Linking two 5:1 planetary stages in a conveyor roller's drive, this part takes the motion of the first stage's planets and turns the second stage at about 680 rpm, in either direction, with up to 250 N mm when the roller jams. From its face toward the motor, three 4 mm hardened dowel pins on a 9 mm radius stand out 5.25 mm and carry the first planets; on the other side, from 5 mm on, come a loose 0.5 mm washer of 9 mm bore, 0.25 mm of play and three 18-tooth planets, 7 mm wide, module 0.6, profile shift -0.3, on 9 mm centres in a fixed 48-tooth ring. It has no bearing, turns within the ring's 28 mm tip circle, runs in grease and is needed 20,000 times a year.

I make carrier and second sun in one piece, which saves a joint that would have to pass 250 N mm. The teeth rise straight from a flat disc with nothing undercut, so the part can be pressed and sintered in steel.

The sun has 12 teeth for 5:1 in a 48-tooth ring. A profile shift of +0.3 avoids undercut and matches the planets' -0.3. Its 8.76 mm tips pass the washer's 9 mm bore. It is 7.75 mm long, to reach past washer and play and cover the full 7 mm of the planets. Each mesh carries 250 / (3 × 3.6) = 23 N, and the part is hardened for wear.

The disc is 27 mm across, 0.5 mm clear of the ring's teeth all round, and 5 mm thick to hold the pins. That leaves 2.5 mm of metal outside each pin hole. A pin takes 250 / (3 × 9) = 9 N. The holes are honed after hardening, so the pins press in evenly.

CAD program (build123d, mm):

```python
"""Sun carrier. The first stage's carrier, in one piece with the second stage's sun."""

from math import acos, cos, pi, radians, sin, tan
from build123d import *

MODULE, PRESSURE_ANGLE, SUN_TEETH, PLANET_TEETH, PLANETS, SHIFT = 0.6, 20, 12, 18, 3, 0.3
BACKLASH = 0.04
ROOT_ROUND = 0.25
SLOW_W = 7
END_FLOAT = 0.25
PIN_D, CARRIER_D, CARRIER_T = 4, 27, 5
WASHER_T = 0.5
ORBIT = MODULE * (SUN_TEETH + PLANET_TEETH) / 2


def gear(teeth, shift, backlash, addendum=1, dedendum=1.25):
    """An involute spur gear's outline, with a tooth on +x."""
    angle = radians(PRESSURE_ANGLE)
    base = MODULE * teeth / 2 * cos(angle)
    root, tip = (MODULE * (teeth / 2 + shift + k) for k in (-dedendum, addendum))
    half = (pi / 2 + 2 * shift * tan(angle) - backlash / MODULE) / teeth + tan(angle) - angle
    start = max(base, root)

    def point(r, tooth, side):
        roll = acos(min(1, base / r))
        a = 2 * pi * tooth / teeth + side * (half - tan(roll) + roll)
        return r * cos(a), r * sin(a)

    with BuildSketch() as outline:
        with BuildLine():
            for n in range(teeth):
                for side in (-1, 1):
                    Spline([point(start + (tip - start) * (k / 4) ** 1.5, n, side) for k in range(5)])
                    if root < base:
                        Line(point(root, n, side), point(base, n, side))
                RadiusArc(point(tip, n, -1), point(tip, n, 1), -tip)
                RadiusArc(point(root, n, 1), point(root, n + 1, -1), -root)
        make_face()
        if root < base:
            fillet(outline.vertices().sort_by_distance((0, 0, 0))[:2 * teeth], ROOT_ROUND)
    return outline.sketch


def carrier_disc(holes):
    with BuildPart() as disc:
        with BuildSketch():
            Circle(CARRIER_D / 2)
            with PolarLocations(ORBIT, PLANETS):
                Circle(holes / 2, mode=Mode.SUBTRACT)
        extrude(amount=CARRIER_T)
    return disc.part


holes = PIN_D

with BuildPart() as carrier:
    add(carrier_disc(holes))
    with BuildSketch(Plane.XY.offset(CARRIER_T)):
        add(gear(SUN_TEETH, SHIFT, BACKLASH))
    extrude(amount=WASHER_T + END_FLOAT + SLOW_W)

result = carrier.part
```
